A hub motor's wheel spins round this fixed axle, which also brings the motor's wires out. The datum is the tyre's middle, plus is outboard.

Along it sit:
- a clamping block with a 16 mm groove, -69 to -35; a plate presses from below, 6.5 mm under the centre
- a 17 x 30 x 7 bearing, -32 to -25, which locates the wheel both ways, with a circlip for a 17 mm shaft
- a stator carrier, bore 20 mm, -3 to 13, pressed on
- a wave washer, 15.3 x 18.6 mm, 16 to 17, pushing outboard
- a 15 x 28 x 7 bearing, 17 to 24

Both bearings' inner rings stand still and must slide on. Three 2.2 mm wires and a 3 mm cable come from the windings between -20 and -4, and leave at the inboard end. The wheel carries 310 N at the datum; motor torque peaks at 12 N m. The air gap is 0.5 mm, so the seats must run true. Make 100 a year.

Diameters step down from a 22 mm collar to both sides, so every part goes on from its own end. The collar stops the carrier, and a 20 mm shoulder stops the inner bearing, whose circlip sits in a 16.2 mm groove. The neck behind the outer bearing is 19 mm and backs the wave washer.

At the block's edge the wheel bends the shank with 310 N x 35 mm = 10.9 N m. With the 8 mm bore and the flat, about 330 mm³ is left: 33 MPa. I use 42CrMo4 for the margin at groove and steps when the wheel hits something.

It is turned from both ends. The 8 mm bore runs from the inboard end to 1 mm past a milled slot, 15 mm long and 7.8 mm wide, where the wires enter. Left sharp, the slot's edges, outside and where it breaks into the bore, and the bore's mouth could cut the wires' insulation, so all of them are rounded to 0.5 mm. A slot as wide as the bore would meet it without a corner along the sides, and the radius would have nowhere to end; at 7.8 mm it goes all round, and the three 2.2 mm wires, 6.6 mm side by side, still pass. The flat takes the motor's torque. Both bearing seats and the carrier's seat are ground in one holding, which keeps them on one axis. Blackening completes it.

The model, in build123d:

```python
"""Axle."""

import math
from build123d import *

STACK_OUT = 11
CUP_FLOOR = 17
INNER_BEARING, OUTER_BEARING = (17, 30, 7, 21.2), (15, 28, 7, 19.2)  # 6903 and 6902, sealed, C3: bore, outside, width, inner ring
WAVE_H = 1
AXLE_PLAY = 0.01
INNER_SEAT_R, OUTER_SEAT_R = ((bearing[0] - AXLE_PLAY) / 2 for bearing in (INNER_BEARING, OUTER_BEARING))
OUTER_SEAT_END, NECK_END = CUP_FLOOR + OUTER_BEARING[2], CUP_FLOOR - WAVE_H
COVER_INSIDE = -21
INNER_SHOULDER, INNER_SHOULDER_D = -25, 20
INNER_SEAT_END = INNER_SHOULDER - INNER_BEARING[2]
SHANK_D, SHANK_FLAT, SHANK_END, SHANK_START = 16, 6.5, -73, -35
COLLAR_D, CARRIER_IN, CARRIER_BORE, CARRIER_PRESS = 22, -3, 20, 0.04
CARRIER_LIP = 2
CARRIER_OUT = STACK_OUT + CARRIER_LIP
NECK_D = 19
AXLE_BORE, WIRE_SLOT = 8, (-19.5, -4.5)
WIRE_SLOT_W, WIRE_EDGE_R = 7.8, 0.5  # narrower than the bore, so that the edge between them can be rounded all round
CLIP_GROOVE_D, CLIP_GROOVE_W = 16.2, 1.1  # DIN 471 17 x 1
SPIGOT_PLAY = 0.03
LEAD_IN = 0.5


def section(points):
    """A half section of (radius, z) points, to revolve about z."""
    with BuildSketch(Plane.XZ) as half:
        with BuildLine():
            Polyline(*points, close=True)
        make_face()
    return half.sketch


AXLE_TIP = OUTER_SEAT_END + LEAD_IN
SEAT_R = (CARRIER_BORE + CARRIER_PRESS) / 2
SHANK_R = SHANK_D / 2 - SPIGOT_PLAY
AXLE_INBOARD = [(SHANK_R - LEAD_IN, SHANK_END), (SHANK_R, SHANK_END + LEAD_IN), (SHANK_R, SHANK_START), (INNER_SEAT_R, SHANK_START + LEAD_IN),
                (INNER_SEAT_R, INNER_SHOULDER), (INNER_SHOULDER_D / 2, INNER_SHOULDER), (INNER_SHOULDER_D / 2, COVER_INSIDE), (COLLAR_D / 2, COVER_INSIDE)]
AXLE_OUTBOARD = [(OUTER_SEAT_R - LEAD_IN, AXLE_TIP), (OUTER_SEAT_R, AXLE_TIP - LEAD_IN), (OUTER_SEAT_R, NECK_END), (NECK_D / 2, NECK_END),
                 (NECK_D / 2, CARRIER_OUT + 1), (SEAT_R, CARRIER_OUT), (SEAT_R, CARRIER_IN), (COLLAR_D / 2, CARRIER_IN)]
AXLE_BORE_END = WIRE_SLOT[1] + 2 * WIRE_EDGE_R  # past the slot and its rounded edge

point = AXLE_BORE / 2 * math.tan(math.radians(20))
with BuildPart() as axle:
    revolve(section(AXLE_INBOARD + AXLE_OUTBOARD[::-1] + [(0, AXLE_TIP), (0, AXLE_BORE_END + point), (AXLE_BORE / 2, AXLE_BORE_END), (AXLE_BORE / 2, SHANK_END)]), Axis.Z)
    with BuildSketch(Plane.XY.offset(INNER_SEAT_END)):  # circlip groove
        Circle(COLLAR_D / 2)
        Circle(CLIP_GROOVE_D / 2, mode=Mode.SUBTRACT)
    extrude(amount=-CLIP_GROOVE_W, mode=Mode.SUBTRACT)
    with Locations((0, -SHANK_FLAT, SHANK_START)):  # the flat that takes the motor's torque
        Box(COLLAR_D, COLLAR_D, SHANK_START - SHANK_END, align=(Align.CENTER, Align.MAX, Align.MAX), mode=Mode.SUBTRACT)
    with BuildSketch(Plane.XZ):  # the wires' way out of the bore
        with Locations((0, sum(WIRE_SLOT) / 2)):
            SlotOverall(WIRE_SLOT[1] - WIRE_SLOT[0], WIRE_SLOT_W, rotation=90)
    extrude(amount=-COLLAR_D, mode=Mode.SUBTRACT)
    # no sharp edge touches the wires: the slot's, outside and at the bore, and the bore's mouth
    slot_edges = [e for e in axle.edges() if e.center().Z > INNER_SHOULDER and e.center().Y > 0.5 and abs(e.tangent_at().Y) < 0.9]
    bore_mouth = axle.edges().filter_by(GeomType.CIRCLE).sort_by_distance((0, 0, SHANK_END))[0]
    fillet([*slot_edges, bore_mouth], WIRE_EDGE_R)

result = axle.part
```
